First gear on the drive motor of a small floor robot. Datum: the point where the motor's axis crosses the axis of the gear that it drives, at right angles. Distances run from there toward the motor.

- Driven gear: bevel, 36 teeth, module 0.5, pressure angle 20 degrees, profile shift -0.3. It must turn at a third of the motor's speed. Teeth 3.6 mm in radius surround its axis.
- Motor shaft: 2 mm, knurled, ending at 6.0 mm. The motor's nose begins at 10.9 mm.
- Gearbox wall: curved round the driven gear's axis at a radius of 10.8 mm, with a 6.25 mm hole for the motor's nose.
- 7,700 rpm, greased; 0.55 mN m running, 2.4 stalled.
- Pressed on by hand, without a depth gauge.
- Need: 200,000 a year.

A third of the speed against 36 teeth means 12 teeth. So few would be undercut, so the profile is shifted by +0.3, which matches the other gear's -0.3. Acetal runs quietly in grease, and the bevel teeth draw toward their small end, so the mould opens straight.

The teeth run from 6.7 to 9.3 mm. At their 3.8 mm tip radius the curved wall stands at 10.1, which leaves about 0.8 mm. Behind them a 4.4 mm hub goes on to 10.5, still 0.4 mm clear of the motor's nose. That smaller gap is the room for the motor's end float.

The bore is 1.97 mm on a 2 mm shaft and blind. The pinion is pushed on until the shaft meets the bore's floor, which sets the mesh without a gauge. A 3.6 mm nose covers the shaft's end and stops at 5.1, 1.5 mm from the teeth round the other axis. At the thin end 0.9 mm of plastic remains between bore and tooth root.

CAD program (build123d, mm):

```python
"""Motor pinion."""

from functools import cache
from math import acos, atan, copysign, cos, degrees, pi, radians, sin, tan
from build123d import *

def polar(centre, radius, angle):
    return (centre[0] + radius * cos(radians(angle)), centre[1] + radius * sin(radians(angle)))


CENTRE = (0, 0)
PRESS_D = 1.97
LEAD_IN = 0.3
MOTOR_SHAFT = 6.5
MODULE = 0.5
PINION = 12
CROWN = 36
SHIFT = 0.3
PRESSURE_ANGLE = 20
BACKLASH = 0.05
MOTOR_OFFSET = 12.5  # from the crown gear's axis to the motor's face
PINION_NOSE, PINION_TOE, PINION_HEEL, PINION_BACK = 5.1, 6.7, 9.3, 10.5  # from the apex


def discs(points, diameter):
    with BuildSketch() as sketch:
        with Locations(*points):
            Circle(diameter / 2)
    return sketch.sketch


def outline(points, fillets=None):
    """A polygon; fillets: {corner's number: radius}."""
    with BuildSketch() as sketch:
        with BuildLine():
            Polyline(*points, close=True)
        make_face()
        for k, radius in (fillets or {}).items():
            fillet(sketch.vertices().sort_by_distance(points[k])[0], radius)
    return sketch.sketch


def drafted(sketch, z0, z1, draft=0):
    """A sketch drawn out from z0 to z1; it narrows on the way by the draft."""
    solids = [Solid.extrude(face.moved(Pos(0, 0, z0)), (0, 0, z1 - z0)) for face in sketch.faces()]
    if draft:
        solids = [s.draft([f for f in s.faces() if abs(f.normal_at().Z) < 0.5], Plane.XY.offset(z0), draft * copysign(1, z1 - z0)) for s in solids]
    return solids


def pad(sketch, z0, z1, draft=0):
    add(drafted(sketch, z0, z1, draft))


def turned(points, fillets=None):
    """A section in radius and z, revolved about z."""
    return Solid.revolve(Plane.XZ * outline(points, fillets).face(), 360, Axis.Z)


def bore(points, diameter, z0, z1):
    """Round holes from z0 to z1, with a lead-in at z0."""
    r, lead = diameter / 2, copysign(LEAD_IN, z1 - z0)
    with Locations(*points):
        add(turned([(0, z0), (r + LEAD_IN, z0), (r, z0 + lead), (r, z1), (0, z1)]), mode=Mode.SUBTRACT)


def flank(module, teeth, shift):
    """Radius and half angle of an involute tooth at its root, and at three points up its flank."""
    alpha, pitch = radians(PRESSURE_ANGLE), module * teeth / 2
    base, root, tip = pitch * cos(alpha), pitch - module * (1.25 - shift), pitch + module * (shift + (0.9 if shift > 0 else 1))
    involute = lambda a: tan(a) - a
    half = (pi / 2 + 2 * shift * tan(alpha) - BACKLASH / module) / teeth + involute(alpha)
    start = max(base, root)
    return [(r, degrees(half - involute(acos(min(1, base / r))))) for r in (root, start, (start + tip) / 2, tip)]


def toothed(teeth, points):
    """A gear's outline, with a tooth on +x."""
    root, start, middle, tip = points
    at = lambda point, side, k=0: polar(CENTRE, point[0], 360 * k / teeth + side * point[1])
    with BuildLine() as tooth:
        for side in (-1, 1):
            if start != root:
                Line(at(root, side), at(start, side))
            ThreePointArc(at(start, side), at(middle, side), at(tip, side))
        ThreePointArc(at(tip, -1), at(tip, 0), at(tip, 1))
        ThreePointArc(at(root, 1), at(root, 0, 0.5), at(root, -1, 1))
    return Face(Wire([edge.rotate(Axis.Z, 360 * k / teeth) for k in range(teeth) for edge in tooth.edges()])).fix()


def bevel(module, teeth, mate, shift, toe, heel):
    """Straight bevel teeth that run to an apex at the origin, from z = -toe to z = -heel."""
    cone = atan(teeth / mate)
    pitch, height = module * teeth / 2, module * mate / 2
    rays = [(r * cos(cone) / (height - (r - pitch / cos(cone)) * sin(cone)), half / cos(cone)) for r, half in flank(module, teeth / cos(cone), shift)]
    return Solid.make_loft([(Pos(0, 0, -z) * toothed(teeth, [(slope * z, half) for slope, half in rays])).face().outer_wire() for z in (heel, toe)], ruled=True)


@cache
def make_motor_pinion():
    """It is pressed on until the shaft stands on the floor of its bore."""
    with BuildPart() as pinion:
        add(bevel(MODULE, PINION, CROWN, SHIFT, PINION_TOE, PINION_HEEL))
        pad(discs([CENTRE], 4.4), -PINION_HEEL, -PINION_BACK)
        pad(discs([CENTRE], 3.6), -PINION_TOE, -PINION_NOSE)
        bore([CENTRE], PRESS_D, -PINION_BACK, MOTOR_SHAFT - MOTOR_OFFSET)
    return pinion.part


result = make_motor_pinion()
```
